This is the front half of a toy robot's body, meeting the rear half at y = 0 (origin on the paper under the neck, z up, front toward −y). It closes round two 9.4 mm shoulder pegs on an x axis at z = 46.9, with 11.4 mm flanges inboard of x = ±15.1, and a hexagonal neck spigot, 12.8 mm over corners, flanged below z = 57.6; it frames a 24.4 × 6.4 mm strip centred at z = 46.2 and an 18.8 mm wide belly plate from z = 24.6 to 36.9, and takes 2 × 8 thread-forming screws from rear tubes ending at y = −7 (x = ±10.2, z = 52.5) and y = −9 (x = ±16.5, z = 28), and from below at x = ±19.5, y = −17.3, over a board whose top is at z = 10. It must clear 18 mm wheels at x = ±18, pass the eye leads up the neck, and bear 70 N sideways on a hand 20 mm below the shoulder; 200,000 a year are needed.

The shell has three jobs: to show a clean face, to close round shoulders and neck, and to resist a hand pulled sideways. It is moulded in ABS with a 1.2 mm wall and 1° of draft (0.6° on the deck, the screw bosses, the hem, the skirt's shelf and the collar's top), pulled forward off the seam; a slide from below forms the hem and cores the lower bosses. The windows' edges are drawn without draft and should get 1° too.

The pull puts about 70 × 20 = 1,400 N mm on a shoulder. The seats are therefore 2.2 mm thick at the seam, thinning to 1.6 mm at the flange's front edge as the chest curves in, and a deck at z = 40.5 ties them together. It is 0.9 mm thick at the seam, thickens by its draft toward the chest, and leaves half of an 8 mm hole for the leads. The shoulder holes are 9.6 mm, which leaves the pegs 0.1 mm a side.

The screw bosses are 4 mm across with 1.6 mm pilots. The four that face the rear tubes enter them by 1 mm, so the halves line up before a screw is turned. Strip and plate go in from inside, through windows cut 0.1 mm a side larger than their outlines.

CAD program (build123d, mm):

```python
"""Front shell."""

import math
from functools import cache
from build123d import *

FRONT, REAR = -1, 1
SIDES = (1, -1)  # left, right
UP = (Align.CENTER, Align.CENTER, Align.MIN)
FAR, PAST = 40, 2  # a length that reaches through any shell; how far a half's form runs past the seam
WALL = 1.2
THIN = 1.0
SHOW_RIB = 0.9
DRAFT = 1
SEAT_DRAFT = 0.6
FIT, SLIP = 0.05, 0.1  # a side: round a bought pin or can; between two mouldings
RUN = 0.2  # on the diameter
PILOT_D = 1.6
BOSS_D = 4
HEM_Z, SHELF_Z = 6.6, 35.3
SKIRT_ROWS = {
    FRONT: [(HEM_Z, 27.7, 13.5, 17.0, 23.1, 23.9, 0.85), (9.6, 27.9, 15.3, 19.0, 23.7, 24.6, 0.75), (12.6, 27.9, 18.3, 21.9, 23.3, 24.7, 0.55),
            (15.6, 27.5, 20.0, 23.2, 22.3, 23.9, 0.4), (19, 26.8, 19.8, 23.2, 21.2, 22.8, 0.4), (23, 25.7, 18.7, 22.6, 19.9, 21.4, 0.4),
            (27, 24.6, 17.5, 22.0, 18.7, 20.0, 0.4), (30.5, 23.6, 16.4, 21.4, 17.6, 18.8, 0.4), (33, 22.9, 15.6, 21.0, 16.8, 17.9, 0.4)],
    REAR: [(HEM_Z, 27.7, 9.0, 25.5, 15.2, 35.1, 1), (9.6, 27.9, 11.0, 25.8, 17.2, 35.1, 1), (12.6, 27.9, 13.5, 26.0, 19.0, 35.1, 1),
           (15.6, 27.5, 14.5, 25.7, 19.5, 34.4, 1), (19, 26.8, 14.5, 25.0, 19.2, 33.2, 1), (23, 25.7, 14.0, 24.0, 18.3, 31.5, 1),
           (27, 24.6, 13.2, 22.9, 17.2, 29.6, 1), (30.5, 23.6, 12.5, 22.0, 16.3, 28.0, 1), (33, 22.9, 12.0, 21.3, 15.6, 26.9, 1)]}
SKIRT_LEAN = 0.28  # inward for each millimetre of height
SHELF_EDGE = [(34.2, 0.35), (34.8, 0.65), (35.15, 1.1), (SHELF_Z, 1.7)]  # height, step in from the last row
ARCH_ROWS = [(10.6, 27.2), (13, 29), (15, 29.8), (18, 28.8), (30, 23.4)]  # wheel arch: height, half width
ARCH_HALF, ARCH_ROOT, ARCH_FLANK = 8.8, 3, {FRONT: 1.7, REAR: 0.6}
TORSO_HALF, TORSO_TOP, EDGE_R = 17.3, 57, 1.1
CHEST_ROWS = [(20, 21.2), (30, 21.1), (40, 21.0), (50, 20.7), (53.2, 20.4), (54.8, 19.4), (56.1, 16.8), (TORSO_TOP, 12.4)]  # height, depth
BACK_ROW = (5.5, 15.8, 8.4, 16, 1)  # as a row of the skirt
STRIP_Z, STRIP_L, STRIP_H = 46.2, 24.6, 6.6
DISH_DEPTH, DISH_FLOOR, DISH_RIM = 2.7, 3.3, 7.3  # the last two from the strip's middle line
SHIELD = [(8.8, 37), (9.5, 34.5), (7.3, 30), (3.8, 25.7), (0, 24.5)]  # half outline of the belly plate: x, z
COLLAR_R, COLLAR_TOP = 11.8, 58.9
BODY_SCREWS = [(10.2, 52.5, 7), (16.5, 28, 9)]  # x, z, how far the rear shell's tube reaches past the seam
BODY_TUBE_D, REGISTER = 6.2, 1  # the front shell's bosses enter the tubes so far
DECK_Z, DECK_HOLE_R = 40.5, 4  # a deck ties the shoulder seats together against an arm that is spread; the eyes' leads pass its hole
REST_X, REST_Y, REST_H = 23, 10, 5  # ribs of the rear shell that bear on the chassis behind the wheels when a hand presses
SPIGOT_R = 6.4
FACE_Y = 5.7
SHOULDER_Z = 46.9
PEG_D = 9.4
PAD_X = 15.1
FLOOR_Z = 6.1
FLOOR_TOP = FLOOR_Z + WALL
CHASSIS_SCREWS = {FRONT: (19.5, -17.3), REAR: (7, 28.2)}
CHASSIS_BOSS_TOP, POCKET_L = 16.5, {FRONT: 1.4, REAR: 1.5}
BOARD_T = 0.8
BOARD_Z = 9.2
BOARD_TOP = BOARD_Z + BOARD_T


def slope(angle):
    return math.tan(math.radians(angle))


def both_sides(*points):
    return [(side * x, *rest) for x, *rest in points for side in SIDES]


def slab(z0, z1, draft=SEAT_DRAFT):
    """All between two heights, thinning away from the seam by the draft; a negative draft thickens it."""
    reach = min(FAR, 0.4 * (z1 - z0) / slope(abs(draft)))
    drop = reach * slope(draft)
    with BuildPart() as layer:
        with BuildSketch(Plane.YZ):
            Polygon((0, z0), (reach, z0 + drop), (reach, z1 - drop), (0, z1), (-reach, z1 - drop), (-reach, z0 + drop), align=None)
        extrude(amount=FAR, both=True)
    return layer.part


def post(d, length, draft=SEAT_DRAFT):
    """A boss or core pin up from z = 0, d across at its foot and growing by the draft."""
    return Solid.make_cone(d / 2, d / 2 + length * slope(draft), length)


def block(x0, x1, y0, y1, z0, z1, draft=SEAT_DRAFT):
    """A box of these sides at z0, which lean in by the draft toward z1; a negative draft leans them out."""
    grow = abs(z1 - z0) * slope(-draft) * (draft < 0)
    start, end = (z1, z0) if draft < 0 else (z0, z1)
    with BuildPart() as box:
        with BuildSketch(Plane.XY.offset(start)):
            with Locations(((x0 + x1) / 2, (y0 + y1) / 2)):
                Rectangle(abs(x1 - x0) + 2 * grow, y1 - y0 + 2 * grow)
        extrude(amount=end - start, taper=abs(draft))
    return box.part


def seam(way, y=0):
    """The plane at y whose normal points into the front or the rear half."""
    return Plane((0, y, 0), x_dir=(1, 0, 0), z_dir=(0, way, 0))


def rib(way, x0, x1, z0, z1, y=0):
    """A rib of these sides at y, which thickens by the draft on its way to the front or rear wall."""
    low, high = sorted((-way * z0, -way * z1))
    return seam(way, y) * block(x0, x1, low, high, 0, FAR / 2, -DRAFT)


def face_prism(outline, y=FACE_Y, draft=0):
    """An outline in x and z, drawn forward from y ahead of the seam."""
    with BuildPart() as prism:
        with BuildSketch(Plane.XZ.offset(y)):
            add(outline)
        extrude(amount=FAR / 2, taper=draft)
    return prism.part


def plan(way, half, side_y, end_x, end_y, depth, fullness, inset=0, past=PAST):
    """Half of the body from above: straight sides, corner facets and a bowed end, moved in by inset."""
    lean, end_slope = slope(DRAFT), 2 * (depth - end_y) / end_x
    side_x, across = half - side_y * lean - inset, math.hypot(1, end_slope)
    ease = min(0.45 * inset, 0.4 * (half - side_y * lean - end_x))
    end_x, end_y = end_x - inset + ease, end_y - inset * across + (inset - ease) * end_slope
    side_y, depth = side_y - (inset - ease) / (across + end_slope), depth - inset
    start, side, end = Vector(side_x + (side_y + past) * lean, -way * past), Vector(side_x, way * side_y), Vector(end_x, way * end_y)
    corner, chord = Vector(side_x, way * (end_y - (side_x - end_x) * end_slope)), (side + end) / 2
    pull = chord + (corner - chord) * fullness
    start2, side2, pull2, end2 = (Vector(-p.X, p.Y) for p in (start, side, pull, end))
    return Face(Wire([Edge.make_line(start, side), Edge.make_bezier(side, pull, end), Edge.make_bezier(end, (0, way * (2 * depth - end_y)), end2),
                      Edge.make_bezier(end2, pull2, side2), Edge.make_line(side2, start2), Edge.make_line(start2, start)]))


def even(rows, step):
    """Rows at even steps of their first two sizes, on curves that pass through the given ones and never overshoot them."""
    spans = [math.dist(a[:2], b[:2]) for a, b in zip(rows, rows[1:])]
    rates = [[(v - u) / h for u, v in zip(a, b)] for a, b, h in zip(rows, rows[1:], spans)]
    slopes = [rates[0], *([2 * p * q / (p + q) if p * q > 0 else 0 for p, q in zip(a, b)] for a, b in zip(rates, rates[1:])), rates[-1]]
    out, count = [], round(sum(spans) / step)
    for i in range(count + 1):
        s, k = i * sum(spans) / count, 0
        while k < len(spans) - 1 and s > spans[k]:
            s, k = s - spans[k], k + 1
        t, h = s / spans[k], spans[k]
        out.append([(1 + 2 * t) * (1 - t) ** 2 * a + t * (1 - t) ** 2 * h * p + t * t * (3 - 2 * t) * b + t * t * (t - 1) * h * q
                    for a, b, p, q in zip(rows[k], rows[k + 1], slopes[k], slopes[k + 1])])
    return out


@cache
def skirt(way, inset=0):
    """The flared skirt; moved in, it is a room that runs on below the hem. Hem and shelf lean by the draft."""
    rows = [(z, inset * math.hypot(1, SKIRT_LEAN), *row) for z, *row in SKIRT_ROWS[way]]
    (_, step, *hem), (last_z, _, *last) = rows[0], rows[-1]
    if inset:
        rows = [(HEM_Z - 2, step + 0.2, *hem), *rows, (SHELF_Z - inset, step + SKIRT_LEAN * (SHELF_Z - inset - last_z), *last)]
    else:
        rows += [(z, step, *last) for z, step in SHELF_EDGE]
    with BuildPart() as flare:
        loft([Pos(Z=z) * Rot(X=way * SEAT_DRAFT * (HEM_Z + SHELF_Z - 2 * z) / (SHELF_Z - HEM_Z)) * plan(way, *row, step, PAST + inset)
              for z, step, *row in even(rows, 2 if inset else 1)])
    return flare.part


def wheel_arches(way, inset=0):
    with BuildPart() as arches:
        for z, half in even(ARCH_ROWS, 1.5):
            x, y = half - inset * 1.15, ARCH_HALF - inset * 0.3
            points = [(x + slope(DRAFT), -way), (x - y * slope(DRAFT), way * y), (x - ARCH_ROOT, way * (y + ARCH_ROOT * ARCH_FLANK[way]))]
            with BuildSketch(Plane.XY.offset(z)):
                Polygon(*(points + [(-u, v) for u, v in points[::-1]])[::way], align=None)
        loft()
    return arches.part


def dish(x, z, inset):
    """How far the chest is sunk round the strip."""
    away = math.hypot(max(abs(x) - (STRIP_L - STRIP_H) / 2, 0), z - STRIP_Z) - 0.42 * inset
    t = min(max((DISH_RIM - away) / (DISH_RIM - DISH_FLOOR), 0), 1)
    return DISH_DEPTH * t * t * (3 - 2 * t)


@cache
def chest(inset=0):
    """The front of the torso: half ellipses that dome over at the top, with the dish sunk into them."""
    profile, count = Edge.make_spline([Vector(depth, z) for z, depth in CHEST_ROWS]), 32
    turns, sections = [math.radians(a) for a in range(-6, 187, 6)], []
    for k in range(count + 1):
        at, along = profile @ (k / count), profile % (k / count)
        depth, z = at.X - inset * along.Y, at.Y + inset * along.X
        half = TORSO_HALF - max(inset, EDGE_R * max(1 - (TORSO_TOP - at.Y) / (2 * EDGE_R), 0) ** 4)
        points = []
        for turn in turns:
            x = half * math.cos(turn)
            y = -depth * math.sin(turn) + dish(x, z, inset) * min(max(2 * math.sin(turn), 0), 1) ** 2
            points.append(Vector(x, y, z + y * slope(DRAFT)))
        sections.append(Face(Wire([Edge.make_spline(points, parameters=turns), Edge.make_line(points[-1], points[0])])))
    with BuildPart() as front:
        loft(sections)
    return front.part


def back(inset=0):
    with BuildPart() as rear:
        extrude(Pos(Z=SHELF_Z - 3 * WALL) * plan(REAR, TORSO_HALF, *BACK_ROW, inset, WALL), FAR, dir=(0, 0, 1))
        split(bisect_by=Plane((0, 0, TORSO_TOP - inset), z_dir=(0, slope(DRAFT), 1)), keep=Keep.BOTTOM)
        if not inset:
            fillet([e for e in rear.edges() if e.bounding_box().min.Z > SHELF_Z and e.bounding_box().max.Y > 0], EDGE_R)
    return rear.part


def collar(inset=0):
    foot = TORSO_TOP - THIN - inset
    with BuildPart() as ring:
        with Locations((0, 0, foot)):
            Cylinder(COLLAR_R - inset, COLLAR_TOP + FIT - foot, align=UP)
        if not inset:
            fillet(ring.edges().sort_by(Axis.Z)[-1], EDGE_R * 0.7)
        add(slab(0, COLLAR_TOP - inset), mode=Mode.INTERSECT)
    return ring.part


@cache
def body(way, inset=0):
    """The solid form of the front or the rear half of the body; moved in by the wall, its room."""
    with BuildPart() as form:
        add(skirt(way, inset))
        add(wheel_arches(way, inset))
        add(chest(inset) if way == FRONT else back(inset))
        add(collar(inset))
    return form.part


def strip_outline(grow=0):
    with BuildSketch() as outline:
        with Locations((0, STRIP_Z)):
            SlotOverall(STRIP_L + 2 * grow, STRIP_H + 2 * grow)
    return outline.sketch


def shield_outline(grow=0):
    top, shoulder, flank, foot, tip = SHIELD
    with BuildSketch() as outline:
        with BuildLine():
            Polyline((-shoulder[0], shoulder[1]), (-top[0], top[1]), top, shoulder)
            for side in SIDES:
                ThreePointArc(*[(side * x, z) for x, z in (shoulder, flank, foot)])
            ThreePointArc(foot, tip, (-foot[0], foot[1]))
        make_face()
        fillet(outline.vertices().sort_by(Axis.Y)[-4:], 1)
        fillet(outline.vertices().sort_by(Axis.Y)[:2], 3)
        if grow:
            offset(amount=grow)
    return outline.sketch


def chassis_boss_z(way):
    """The front bosses clamp the main board; the rear ones bear on the chassis."""
    return BOARD_TOP if way == FRONT else BOARD_Z


def body_holes():
    """The holes that the seam halves: for the shoulders' pegs and the neck's spigot."""
    with BuildPart() as holes:
        with Locations(*both_sides(((TORSO_HALF + PAD_X) / 2, 0, SHOULDER_Z))):
            Cylinder((PEG_D + RUN) / 2, TORSO_HALF - PAD_X + 2 * THIN, rotation=(0, 90, 0))
        with BuildSketch(Plane.XY.offset(TORSO_TOP)):
            RegularPolygon(SPIGOT_R + SLIP, 6)
        extrude(amount=COLLAR_TOP + THIN - TORSO_TOP)
    return holes.part


def boss_pockets(way, grow=0):
    """Cored from below into the webs between the chassis bosses and the wall."""
    x, y = CHASSIS_SCREWS[way]
    near, far = sorted((y + way * (BOSS_D / 2 - grow), y + way * (BOSS_D / 2 + POCKET_L[way] + grow)))
    half = BOSS_D / 2 - THIN + grow
    return [block(side * x - half, side * x + half, near, far, HEM_Z - THIN, CHASSIS_BOSS_TOP - WALL + grow) for side in SIDES]


def screw_axes(way, behind=0):
    """Where the rear shell's tubes end, or so far behind that, with z toward the front or the rear."""
    return [Location((x, behind - reach, z), (-90 * way, 0, 0)) for x, z, reach in both_sides(*BODY_SCREWS)]


@cache
def body_shell(way):
    """What the two shells share: the wall, the shoulder seats and their deck, the screw bosses and the neck's hole."""
    x, y = CHASSIS_SCREWS[way]
    foot, top, ceiling = chassis_boss_z(way), CHASSIS_BOSS_TOP, TORSO_TOP - THIN
    high_x, high_z, reach = BODY_SCREWS[0]
    tie, tie_z, tie_y = (SHOW_RIB / 2, high_z + BOSS_D / 3, -reach - RUN) if way == FRONT else (BOSS_D / 3, high_z, 0)
    with BuildPart() as boss:
        add(post(BOSS_D if way == FRONT else BODY_TUBE_D, FAR / 2 if way == FRONT else FAR))
        if way == FRONT:  # cored right down to the wall
            add(post(PILOT_D, FAR / 2, -SEAT_DRAFT), mode=Mode.SUBTRACT)
    with BuildPart() as deck:
        add(slab(DECK_Z - SHOW_RIB / 2, DECK_Z + SHOW_RIB / 2, -SEAT_DRAFT))
        Cylinder(DECK_HOLE_R, TORSO_TOP, align=UP, mode=Mode.SUBTRACT)
    with BuildPart() as room:
        add(body(way, WALL))
        add(deck.part, mode=Mode.SUBTRACT)
        for side in SIDES:
            add(rib(way, side * PAD_X, side * FAR, DECK_Z, ceiling), mode=Mode.SUBTRACT)
            add(rib(way, side * (x - BOSS_D / 2), side * (x + BOSS_D / 2), foot + 2 * FIT, top - 2 * FIT, y), mode=Mode.SUBTRACT)
            add(rib(way, side * (high_x - tie), side * (high_x + tie), tie_z, ceiling, tie_y), mode=Mode.SUBTRACT)
            if way == REAR:
                add(rib(way, side * (REST_X - SHOW_RIB / 2), side * (REST_X + SHOW_RIB / 2), FLOOR_TOP + RUN, FLOOR_TOP + REST_H, REST_Y), mode=Mode.SUBTRACT)
        with Locations(*both_sides((x, y, foot))):
            Cylinder(BOSS_D / 2 - FIT, top - foot, align=UP, mode=Mode.SUBTRACT)
        with Locations(*screw_axes(way)):
            add(boss.part, mode=Mode.SUBTRACT)
    with BuildPart() as shell:
        add(body(way))
        split(bisect_by=seam(way))
        add(room.part, mode=Mode.SUBTRACT)
        add([body_holes(), *boss_pockets(way)], mode=Mode.SUBTRACT)
        with Locations(*both_sides((x, y, foot))):
            add(post(PILOT_D, top - foot, -SEAT_DRAFT), mode=Mode.SUBTRACT)
    return shell.part


with BuildPart() as shell:
    add(body_shell(FRONT))
    add([face_prism(strip_outline()), face_prism(shield_outline())], mode=Mode.SUBTRACT)
    with Locations(*screw_axes(REAR)):
        Cone(BOSS_D / 2, BOSS_D / 2 - FIT, REGISTER, align=UP)
        add(post(PILOT_D, REGISTER), mode=Mode.SUBTRACT)

result = shell.part
```
